- Keeps a pair of ball bearings in their housing at the foot of a vertical lift screw.
- Datum: the screw's axis.
- The housing's top is 72 × 44. The bearings, Ø30 outside, lie flush with it.
- Only the outer ring may be touched. The turning screw, Ø14 at this level, passes through.
- Four M5 socket screws at (±28,±14) go down through cap and housing into the frame below.
- Normal thrust is downward, into the housing. If the drive's cut-out fails, the screw can be pulled up with 270 N.
- Indoor air. 300 a year.

This is a retaining plate with one rare load, so flat mild steel is enough: 4 mm thick, laser cut, tumbled and zinc plated.

The middle hole is 25 mm. It covers the outermost 2.5 mm of each side of the bearing's outer ring and leaves 5.5 mm round the turning screw. The outline follows the housing at 72 × 44 mm, with corners of 3 mm radius.

At 270 N the section across the hole is the weakest, with 19 mm of steel left. Half the load on a lever of about 19 mm gives 2.6 N m, and over 19 × 4²/6 mm³ that is 51 MPa, a fifth of the yield.

Four 5.5 mm holes take the M5 screws. Their heads bear on steel here, not on the housing.

CAD program (CadQuery, mm):

```python
"""Thrust cap."""

import cadquery as cq

SIDES = (1, -1)
THRUST_BLOCK = (72, 44, 21)
THRUST_SCREWS = (28, 14)
THRUST_CAP_T = 4
THRUST_SHOULDER_D = 25
CLEAR = {3: 3.4, 4: 4.5, 5: 5.5, 6: 6.6, 8: 9}


def corners(dx, dy, x=0, y=0):
    return [(x + a * dx, y + b * dy) for a in SIDES for b in SIDES]


cap = (
    cq.Workplane("XY")
    .rect(*THRUST_BLOCK[:2])
    .extrude(THRUST_CAP_T)
    .edges("|Z")
    .fillet(3)
)
holes = (
    cq.Workplane("XY")
    .circle(THRUST_SHOULDER_D / 2)
    .pushPoints(corners(*THRUST_SCREWS))
    .circle(CLEAR[5] / 2)
    .extrude(THRUST_CAP_T)
)

result = cap.cut(holes)
```
